We need the outboard length of a drone's folding arm, 200 a year. Measure from its inner end, x = 0. That end is bonded 93 mm deep into a 60.4 mm socket, with an M6 bolt crossing horizontally at x = 25. A motor mount with a 60 mm bore grips x = 653 to 753, with an upright M6 bolt at x = 703, on the rotor axis. At x = 365, leads leave through 25 mm grommet holes, top and bottom. Six leads up to 8 mm thick run inside. Brace clamps grip x = 190 to 306; a saddle is bonded at 452.

The rotors lift with 830 N at x = 703. Sleeves will be made to suit your bore and bonded in at the bolts and clamps, and a 3 mm thick one, 70 mm long, at the grommets. It works outdoors in water spray.

The sockets fix 60 mm outside and 753 mm of length, which leaves the alloy and the wall. The worst bending in the plain tube is at the socket's mouth: 830 N × 0.61 m = 506 N·m. With a 1.5 mm wall that gives 129 MPa, about a quarter of the yield strength of 7075-T6; 6061 would leave only half that margin.

The grommet holes cut the top and bottom, where bending is highest. There 281 N·m would put 137 MPa on the bare net section, before any rise at the hole's edge. With the 3 mm sleeve it falls below 60 MPa. The inner bolt's 6.6 mm hole runs sideways, so it lies where lift hardly stresses the wall.

Drawn tube, sawn to length and drilled in a jig, needs no other work than anodising. The jig keeps the sideways hole square to the upright ones, so the motors stand upright.

CAD program (build123d, mm):

```python
"""Outer tube."""

from build123d import *

ROTOR_R = 1250
CLEAR = {3: 3.4, 4: 4.5, 5: 5.5, 6: 6.6, 8: 9, 10: 10.2}
TUBE_D, TUBE_WALL = 60, 1.5
FOLD_R = 535
FOLD_SLEEVE_SEAT = 12
FOLD_SLEEVE_BOLT_X = 37
MOUNT_L = 100
OUTER_FROM, OUTER_TO = FOLD_R + FOLD_SLEEVE_SEAT, ROTOR_R + MOUNT_L / 2
LEAD_PORT_R = 912
LEAD_PORT_D = 25


def facing(point, way=(0, 0, 1), x=None):
    """A place whose z axis points along way."""
    return Plane(origin=point, x_dir=x, z_dir=way).location


OUTER_HOLES = ((FOLD_SLEEVE_BOLT_X - FOLD_SLEEVE_SEAT, (0, 1, 0), CLEAR[6]), (LEAD_PORT_R - OUTER_FROM, (0, 0, 1), LEAD_PORT_D), (ROTOR_R - OUTER_FROM, (0, 0, 1), CLEAR[6]))
d = TUBE_D
wall = TUBE_WALL
start = 0
end = OUTER_TO - OUTER_FROM
holes = OUTER_HOLES

with BuildPart() as length:
    with BuildSketch(Plane.YZ.offset(start)):
        Circle(d / 2)
        Circle(d / 2 - wall, mode=Mode.SUBTRACT)
    extrude(amount=end - start)
    for x, way, hole in holes:
        with Locations(facing((x, 0, 0), way)):
            Cylinder(hole / 2, d + 2, mode=Mode.SUBTRACT)

result = length.part
```
